On a robot's turret stands a square steel tube through which the cable loom passes. Fitters lay and clamp the loom through a window in one side; this part shuts the window afterwards.

- Tube: 80 mm square, 3 mm wall, corners rounded 6 mm.
- Datum: a point on the middle line of that side. The side runs on 93 mm above it and 112 mm below.
- Window: 148 high, centred on the datum in height. It reaches 30 mm to one side of the middle line and 23 mm to the other.
- The loom's bend swells up to 17 mm out through the window and must not be pinched.
- It moves with the turret, indoors, to IP40.
- Opened only for cable work, from outside, with one hand tool.
- Quantity: 1,000 a year.

The flat of the tube between its corner radii is 68 mm wide, and the cover uses all of it. Its 3 mm rim then stands just outside the window, 1 mm from the nearer edge. The length is 180 mm, which leaves room beyond the window for a screw at each end.

The height of 24 mm gives 21 mm inside, so the loom's bend has 4 mm to spare. ABS suits a light, deep cap, and injection moulding forms walls, notches and screw floors in one shot.

Two M4 screws, 167 mm apart, go into threads in the tube's own wall. They sit in notches open to the ends, on 3 mm floors, so 8 mm screws suffice and reach only 2 mm inside the tube. The sides are drafted 1.5°. The gate lies on a flat in the side of the lower rim, clear of the seating face.

CAD program (FreeCAD, mm):

```python
"""Tower cover. The origin is the datum on the tube's side; y points down and z away from the tube."""

import math
import FreeCAD as App
import Part
from FreeCAD import Vector

DRAFT = 1.5
SLOPE = math.tan(math.radians(DRAFT))
COVER_WALL, NOTCH_R = 3, 4.6

METRIC = {3: (0.5, 5.5, 2.5, 3.4, 6.5), 4: (0.7, 7, 3, 4.5, 8), 5: (0.8, 8.5, 4, 5.5, 9.5), 6: (1, 10, 5, 6.6, 11), 8: (1.25, 13, 6, 9, 14), 10: (1.5, 16, 8, 11, 18), 12: (1.75, 18, 10, 13.5, 20),
          14: (2, 21, 12, 15.5, 23)}
TOWER_W = 80
TOWER_R = 6
TOWER_COVER_W, TOWER_COVER_L, TOWER_COVER_H = TOWER_W - 2 * TOWER_R, 180, 24
TOWER_COVER_EARS = [(0, TOWER_COVER_L / 2 - 6.5, 90), (0, 6.5 - TOWER_COVER_L / 2, 270)]


def outline(centres, radius, z):
    """A closed wire at height z, with an arc of the radius around each centre and lines between the arcs."""
    sweep = 360 / len(centres)
    arcs = []
    for k, (x, y) in enumerate(centres):
        angles = [math.radians(-90 + sweep * (k + part)) for part in (0, 0.5, 1)]
        arcs.append([Vector(x + radius * math.cos(a), y + radius * math.sin(a), z) for a in angles])
    edges = []
    for k, points in enumerate(arcs):
        edges.append(Part.Arc(*points).toShape())
        edges.append(Part.LineSegment(points[2], arcs[(k + 1) % len(arcs)][0]).toShape())
    return Part.Wire(edges)


def cover_body(width, length, corner, high, edge, ears, wall=0):
    """The outside of a cover with a notch for each screw, or with a wall the room inside it."""
    floor = -1 if wall else COVER_WALL
    slot = [(30, 0), (0, 0)]
    notch = Part.makeLoft([outline(slot, NOTCH_R + wall + (z - COVER_WALL) * SLOPE, z) for z in (floor, high + 1)], True, True)

    x, y = width / 2 - corner, length / 2 - corner
    centres = [(x, -y), (x, y), (-x, y), (-x, -y)]
    top = high - wall
    body = Part.makeLoft([outline(centres, corner - wall - z * SLOPE, z) for z in (0, top)], True, True)
    body = body.makeFillet(edge - wall, [e for e in body.Edges if e.CenterOfMass.z > top - 0.01])

    for x, y, way in ears:
        body = body.cut(notch.rotated(Vector(0, 0, 0), Vector(0, 0, 1), way).translated(Vector(x, y, 0)))
    if wall:
        # the edges of the notches, except those on the open side
        rims = [e for e in body.Edges if e.CenterOfMass.z > 0.1 and abs(e.CenterOfMass.x) < NOTCH_R + wall + 1]
        body = body.makeFillet(COVER_WALL / 2, rims)
    return body


def tower_cover_form():
    return TOWER_COVER_W, TOWER_COVER_L, 10, TOWER_COVER_H, 6, TOWER_COVER_EARS


TOWER_COVER_GATE = (90, 16)
GATE_W, GATE_H = 4, COVER_WALL / 2

form = tower_cover_form()
way, aside = TOWER_COVER_GATE

gate = Part.makeBox(1.1, GATE_W, GATE_H, Vector(TOWER_COVER_L / 2 - 1, aside - GATE_W / 2, 0))
gate.rotate(Vector(0, 0, 0), Vector(0, 0, 1), way)

shell = cover_body(*form).fuse(gate).removeSplitter()
shell = shell.cut(cover_body(*form, wall=COVER_WALL))
for x, y, _ in TOWER_COVER_EARS:
    shell = shell.cut(Part.makeCylinder(METRIC[4][3] / 2, COVER_WALL, Vector(x, y, 0)))

result = shell.removeSplitter()
Part.show(result)
```
